- Needed: 1,500 a year, as the main body of an air-driven vane motor with 270° of swing.
- Datum: rear end face on the axis; y across, z up.
- Vane: sweeps 96 mm diameter from 25 to 60 mm, goes in from the front, lips 0.3 mm proud.
- Hub: 34 mm; its bearing, 47 x 9, starts at 5 mm and is pushed rearward with 440 N.
- Barrier: fixed at the top, 28° wide, on 5 mm dowels at y ±6, z 42. A G1/8 port is needed on each side of it.
- Lid: seats on the rim at 62 mm, and a cone on it reaches in to close the chamber at 60 mm; 122.5 mm register, back to 46 mm; six M5 screws on a 112 mm circle from 0°.
- Scale ring: seats at 19 mm on a 94 mm register; six M5 on the same circle from 30°.
- Two clamp pieces, radius 27.4 to 46.5, 10 thick, pull rearward under a lip that ends at 6.5 mm, 15.6 kN each, shared with the ring. The holders that they clamp press on the rear faces of lip and ring with the same force.
- 8 bar.

The vane's lips must cross no joint, so the housing is a pot that holds the whole 96 mm bore. It is turned from 6061-T6, with chamber and lid register in one chucking so that they share an axis.

Beyond the lips' track the bore opens at 30° over 2 mm to 98.3 mm, which takes in lips standing 0.3 mm proud. An O-ring groove lies in the rim face.

At the rear a 62.5 mm boss over a 54 mm neck forms the lip for the clamp pieces, 6.5 mm thick. The neck leaves 3.5 mm round the bearing, and 7.5 mm of wall remain between the clamp pieces' room and the chamber, 2.5 mm behind the dowels.

The circlip's groove ends at 5.1 mm. Its rear flank takes the 440 N, and the 0.1 mm of fitting play lies in front of the bearing. The ports stand at ±20°, where their 4 mm ways clear the barrier's ±14°.

CAD program (CadQuery, mm):

```python
"""Rear housing."""

import math
import cadquery as cq

edge = 0.5
lead = 0.3
pilot_play = 0.08
pin_play = 0.03
drill_angle = 140
pitches = {5: 0.8, 6: 1, 8: 1.25, 16: 2, 22: 1}
cord_groove_w = 2.0
cord_groove_depth = 1.15
ring_t = 19
seam_x = 46
drum_d = 130
bolt_r = 56
rim_screw = 5
rim_thread, flange_thread = 13.5, 11.5
rim_angles = range(30, 360, 60)
flange_angles = range(0, 360, 60)
track_r, track_w = 35.5, 8.5  # the circular T-slot in which the holders are clamped
boss_d = 2 * track_r - track_w
lip_t = 6.5
neck_d, undercut_d, track_floor = 54, 94, 17.5
chamber_d = 96
chamber_x = 25
chamber_w = 35
chamber_end = chamber_x + chamber_w
pot_lead, pot_lead_angle = 2, 30  # the lead-in lies beyond the seals' track
split_x, register_d, seam_gap = chamber_end + pot_lead, 122.5, 0.1
chamber_ring_d = 100
wall_bore = 34.6
bearing_od = 47
bearing_w = 9
rear_bearing_x = 5
bearing_relief_d, bearing_relief = 41.5, 0.5  # the bearing's shoulder can touch the outer ring only
circlip_groove_d = 49.5
circlip_groove_w = 1.85
circlip_t = 1.75
port_d = 9.73
port_core = 8.8
port_thread = 8.5
port_drilled = 10.2
vane_port_x, vane_port_angle, spot_d, spot_depth, vane_port_mouth = 33.5, 20, 15, 0.7, 10.3
air_d = 4
dowel_d = 5
dowel_y = 6
dowel_z = 42
dowel_depth = 5


def sin(angle):
    return math.sin(math.radians(angle))


def cos(angle):
    return math.cos(math.radians(angle))


def tan(angle):
    return math.tan(math.radians(angle))


def polar(r, angle):
    """(y, z) at that radius and angle from the top."""
    return (r * sin(angle), r * cos(angle))


def contour(corners, inside=False):
    """Points (x, diameter) of a turned contour, with its corners chamfered."""
    face = 100 if inside else -100
    row = [(corners[0][0], corners[0][1] + face), *corners, (corners[-1][0], corners[-1][1] + face)]
    points = []
    for before, (x, d, *size), after in zip(row, row[1:], row[2:]):
        for other in (before, after) if size else ():
            run = math.hypot(other[0] - x, (other[1] - d) / 2)
            points.append((x + (other[0] - x) * size[0] / run, d + (other[1] - d) * size[0] / run))
        if not size:
            points.append((x, d))
    return points


rear_housing_outside = contour([
    (0, boss_d, lead), (track_floor, boss_d), (track_floor, undercut_d - pilot_play, lead), (ring_t, undercut_d - pilot_play),
    (ring_t, drum_d, edge), (seam_x - seam_gap, drum_d, lead), (seam_x - seam_gap, register_d - pilot_play), (split_x, register_d - pilot_play, edge)])
pot_mouth = chamber_d + 2 * pot_lead * tan(pot_lead_angle)
circlip_x = rear_bearing_x - circlip_t
circlip_groove = (circlip_x, circlip_x + circlip_groove_w, circlip_groove_d)
seat_floor = circlip_groove[1] + bearing_w
rear_housing_inside = contour([
    (0, bearing_od, edge), (seat_floor, bearing_od), (seat_floor, bearing_relief_d), (seat_floor + bearing_relief, bearing_relief_d),
    (seat_floor + bearing_relief, wall_bore), (chamber_x, wall_bore, lead), (chamber_x, chamber_d), (chamber_end, chamber_d), (split_x, pot_mouth)], True)
neck_groove = (lip_t, track_floor, neck_d)
# The seat of a static O-ring
ring_groove = (split_x - cord_groove_depth, split_x, chamber_ring_d)


def on_face(x, way, spots, tool):
    """The tool at each (y, z) in the face at x that looks that way."""
    plane = cq.Plane(origin=(x, 0, 0), xDir=(0, 1, 0), normal=(way, 0, 0))
    return (
        cq.Workplane(plane)
        .pushPoints([(y, way * z) for y, z in spots])
        .eachpoint(lambda place: tool.val().moved(place), useLocalCoordinates=True)
    )


def on_drum(x, angle, r, tool):
    plane = cq.Plane(origin=(x, *polar(r, angle)), xDir=(1, 0, 0), normal=(0, *polar(1, angle)))
    return cq.Workplane(obj=tool.val().moved(plane.location))


def turned_groove(groove, mouth_d):
    """The room of a groove between its floor and its mouth."""
    x0, x1, d = groove
    return (
        cq.Workplane("YZ", origin=(x0, 0, 0))
        .circle(max(d, mouth_d) / 2)
        .circle(min(d, mouth_d) / 2)
        .extrude(x1 - x0)
    )


def point_of(d):
    return d / 2 / tan(drill_angle / 2)


def bored(*steps, point=False, mouth=0, above=1):
    """The room of a hole below z = 0: steps of (diameter, depth), with a drill's point and a 90 degree mouth."""
    first = steps[0][0] / 2
    outline = [(0, above), (max(first, mouth / 2 + above if mouth else 0), above)]
    if mouth:
        outline.append((first, first - mouth / 2))
    for (d, depth), following in zip(steps, [*steps[1:], None]):
        outline.append((d / 2, -depth))
        if following:
            outline.append((following[0] / 2, -depth))
    outline.append((0, -steps[-1][1] - point * point_of(steps[-1][0])))
    return cq.Workplane("XZ").polyline(outline).close().revolve(360, (0, 0, 0), (0, 1, 0))


def core_of(d):
    return round(d - pitches[d] + 0.01, 1)


def drilled_for(d, thread):
    return thread + 3 * pitches[d]


def mouth_of(d):
    return d + 2 * lead


def tapped(d, thread):
    return bored((d, thread), (core_of(d), drilled_for(d, thread)), point=True, mouth=mouth_of(d))


def dowel_hole(depth):
    return bored((dowel_d + pin_play, depth), mouth=mouth_of(dowel_d))


def port(mouth):
    return bored((port_d, port_thread), (port_core, port_drilled), point=True, mouth=mouth, above=0.1)


rim_spots = [polar(bolt_r, angle) for angle in rim_angles]
flange_spots = [polar(bolt_r, angle) for angle in flange_angles]
dowel_spots = [(dowel_y, dowel_z), (-dowel_y, dowel_z)]

housing = (
    cq.Workplane("XY")
    .polyline([(x, d / 2) for x, d in [*rear_housing_inside, *rear_housing_outside[::-1]]])
    .close()
    .revolve(360, (0, 0, 0), (1, 0, 0))
    .cut(turned_groove(neck_groove, boss_d + 1))
    .cut(turned_groove(circlip_groove, bearing_od - 1))
    .cut(turned_groove(ring_groove, chamber_ring_d + 2 * cord_groove_w))
    .cut(on_face(ring_t, -1, rim_spots, tapped(rim_screw, rim_thread)))
    .cut(on_face(split_x, 1, flange_spots, tapped(rim_screw, flange_thread)))
    .cut(on_face(chamber_x, 1, dowel_spots, dowel_hole(dowel_depth)))
)
for side in (1, -1):
    for tool in (
        bored((spot_d, 0)),
        port(vane_port_mouth),
        bored((air_d, (drum_d - chamber_d) / 2 + 1)),
    ):
        housing = housing.cut(on_drum(vane_port_x, side * vane_port_angle, drum_d / 2 - spot_depth, tool))

result = housing
```
